- Lets the spout of a bath mixer turn in its body, and seals it. 10,000 a year.
- Datum: floor of the body's bore, which is 25 mm across and 30 mm deep. Its mouth opens to 26.2 mm over the top 2 mm, clear of the spout's tube.
- Water enters through a 10 mm hole in that floor, 6 mm off centre.
- Spout: 25 × 1.5 mm brass tube, its end at 29 mm.
- Two O-rings, 21.5 × 2.
- Two split acetal bearing rings: 22 mm inside, 24.85 mm outside, 3.8 mm wide.
- A 3.5 mm dog point at 18 mm reaches in to 10.8 mm from the axis and must stop the spout lifting, but not turning.
- The bore widens to 26.4 mm between 15 and 21 mm.
- Load: 150 N sideways, 313 mm up.
- Water up to 60 °C.

The bearing rings should take the sideways load, not the metal, so the spigot is 24.6 mm across and stands clear of the bore's wall. The rings sit as far apart as the depth allows, at 3 and 26 mm. The moment at the upper one is 150 × 0.287 = 43 N·m. Over 23 mm that puts about 2 kN on it, or some 24 MPa on the acetal.

Between them lie the O-ring grooves at 7.5 and 11.5 mm, below the widened part of the bore. Their 21.8 mm roots give the cord 20% squeeze. The dog point gets a groove of its own, 4 mm wide with a 21 mm root, open all round.

The 16 mm bore leaves 3 mm of wall under the upper ring, 57 MPa. Its lower edge is flared to meet the off-centre inlet. On top, a 21.8 mm peg, 12 mm long, enters the tube with 0.1 mm a side for brazing.

It is turned from CW617N bar, with all the seats cut in one chucking so that they run true.

The part in CadQuery (millimetres):

```python
"""Spigot."""

import cadquery as cq

SPOUT_D = 25
SPOUT_WALL = 1.5
EDGE = 0.5
SPIGOT_D, SPIGOT_L, SPIGOT_BORE, SPIGOT_FLARE, LAP, BRAZE_GAP = 24.6, 29, 16, 1, 12, 0.2  # it stands back, so that the bearing rings carry
GLAND_ROOT = 21.8
GLAND_W = 2.7
GLAND_AT = (7.5, 11.5)
KEEP_ROOT = 21
KEEP_W = 4
KEEP_AT = 18
RING_ROOT = 22
RING_W = 4
RING_AT = (3, 26)
LAP_D = SPOUT_D - 2 * SPOUT_WALL - BRAZE_GAP


def groove(d, root, z, width):
    """A groove round a diameter d, centred on z."""
    return (
        cq.Workplane("XY", origin=(0, 0, z - width / 2))
        .circle(d / 2 + 1)
        .circle(root / 2)
        .extrude(width)
    )


spigot = (
    cq.Workplane("XY")
    .circle(SPIGOT_D / 2)
    .extrude(SPIGOT_L)
    .faces(">Z")
    .workplane()
    .circle(LAP_D / 2)
    .extrude(LAP)
    .faces("<Z or >Z")
    .edges()
    .chamfer(EDGE)
)
for z in GLAND_AT:
    spigot = spigot.cut(groove(SPIGOT_D, GLAND_ROOT, z, GLAND_W))
for z in RING_AT:
    spigot = spigot.cut(groove(SPIGOT_D, RING_ROOT, z, RING_W))
spigot = spigot.cut(groove(SPIGOT_D, KEEP_ROOT, KEEP_AT, KEEP_W))
spigot = spigot.faces(">Z").workplane().hole(SPIGOT_BORE)
spigot = spigot.faces("<Z").edges(cq.selectors.RadiusNthSelector(0)).chamfer(SPIGOT_FLARE)

result = spigot
```
